Job: the fixed internal gear of a robot joint's output stage. Datum is its front end, which a steel shim touches; depths run rearward.

- Housing: 46.8 mm aluminium bore.
- Next fixed gear: begins at 6.7 mm and supports this one from behind, on 42.6 to 46.77 mm.
- Clocking pins: two, 3 mm, radius 24.1, at 15 and 195°, from 0.4 to 12.4 mm.
- Planets: three, on radius 12; 32 teeth, module 0.5, 20°, shift −0.3; tips on 16.7 mm, roots on 14.45. They reach from ahead of the datum to 6.4 mm.
- Sun: 16 teeth.

At the joint's peak this gear holds 25 N m, in either direction. It must stay round, as free play at the output is limited. It runs in grease. The shop can broach but cannot nitride. Quantity: 1,500 a year.

Sun and planets fix the count: 16 + 2 × 32 = 80 teeth. What remains open is how to get strong teeth in a round ring.

I use 42CrMo4 tube bought at 30 HRC, turn it and broach it. It isn't quenched afterwards: the rim is only 2.9 mm thick outside the tooth roots and would distort. The price is a softer flank. Each planet brings 25 / (3 × 0.02) = 417 N at peak, so wear there has to be tested.

Tooth tips stand on 39.1 mm, 0.3 mm clear of the planets' roots; the ring's own roots, on 40.95 mm, leave 0.12 mm over the planets' tips.

The outside is 46.77 mm, a sliding fit for bonding. Over the 6.1 mm between chamfers the bond sees about 1.2 MPa. Two 3.05 mm grooves follow the clocking pins and leave 2.1 mm of metal to the tooth roots.

CAD program (CadQuery, mm):

```python
"""Second ring gear. z = 0 is its rear end, on the next fixed gear, and z runs forward: the brief's datum lies at z = 6.7."""

import math
import cadquery as cq

LEAD_IN = 0.3  # chamfer on seats and spigots
SLIP = 0.03  # play of a spigot or a bonded seat
GEAR_SEAT_D = 46.8  # housing bore of the ring gears
KEY_R = 24.1
KEY_ANGLES = (15, 195)
KEY_HOLE_D = 3.05
PRESSURE_ANGLE = 20
SHIFT = 0.3  # suns plus, planets and rings minus
RING_ADDENDUM = 0.9  # in modules; cut back to clear the planets' roots

module, sun, planet = 0.5, 16, 32
teeth = sun + 2 * planet
pitch_d = module * teeth
tip_d = pitch_d - 2 * module * RING_ADDENDUM
root_d = pitch_d + 2 * module * (1.25 - SHIFT)
length = 6.7


def polar(r, angle):
    return r * math.cos(math.radians(angle)), r * math.sin(math.radians(angle))


def flank(inner_d, outer_d):
    """One flank of the tooth on +x as (radius, angle), from inside to outside."""
    alpha = math.radians(PRESSURE_ANGLE)
    base = pitch_d / 2 * math.cos(alpha)
    half = (math.pi / 2 - 2 * SHIFT * math.tan(alpha)) / teeth + math.tan(alpha) - alpha
    first, last = (math.sqrt((d / 2 / base) ** 2 - 1) for d in (inner_d, outer_d))
    rolls = [math.sqrt(first**2 + (last**2 - first**2) * (k / 4) ** 1.5) for k in range(5)]
    return [(base * math.hypot(1, t), math.degrees(half - t + math.atan(t))) for t in rolls]


def toothed(inner_d, outer_d):
    """The outline of the ring gear's hole between two diameters."""
    side, step = flank(inner_d, outer_d), 360 / teeth
    (foot_r, foot), (tip_r, tip) = side[0], side[-1]
    outline = cq.Workplane("XY").moveTo(*polar(foot_r, -foot))
    for k in range(teeth):
        middle = k * step
        outline = (
            outline
            .spline([polar(r, middle - a) for r, a in side[1:]], includeCurrent=True)
            .threePointArc(polar(tip_r, middle), polar(tip_r, middle + tip))
            .spline([polar(r, middle + a) for r, a in side[-2::-1]], includeCurrent=True)
            .threePointArc(polar(foot_r, middle + step / 2), polar(foot_r, middle + step - foot))
        )
    return outline.close()


# Cut in steel that is sold at 30 HRC and never quenched after, so that it stays round; a gear maker would nitride it too
ring = (
    cq.Workplane("XY")
    .circle((GEAR_SEAT_D - SLIP) / 2)
    .circle(tip_d / 2)
    .extrude(length)
    .faces("|Z")
    .edges()
    .chamfer(LEAD_IN)
)
ring = ring.cut(toothed(tip_d - 0.2 * module, root_d).extrude(length))

key_hole = (
    cq.Workplane("XZ")
    .polyline([
        (0, 0),
        (KEY_HOLE_D / 2 + LEAD_IN, 0),
        (KEY_HOLE_D / 2, LEAD_IN),
        (KEY_HOLE_D / 2, length),
        (0, length),
    ])
    .close()
    .revolve(360, (0, 0), (0, 1))
)
for angle in KEY_ANGLES:
    ring = ring.cut(key_hole.translate((*polar(KEY_R, angle), 0)))

result = ring
```
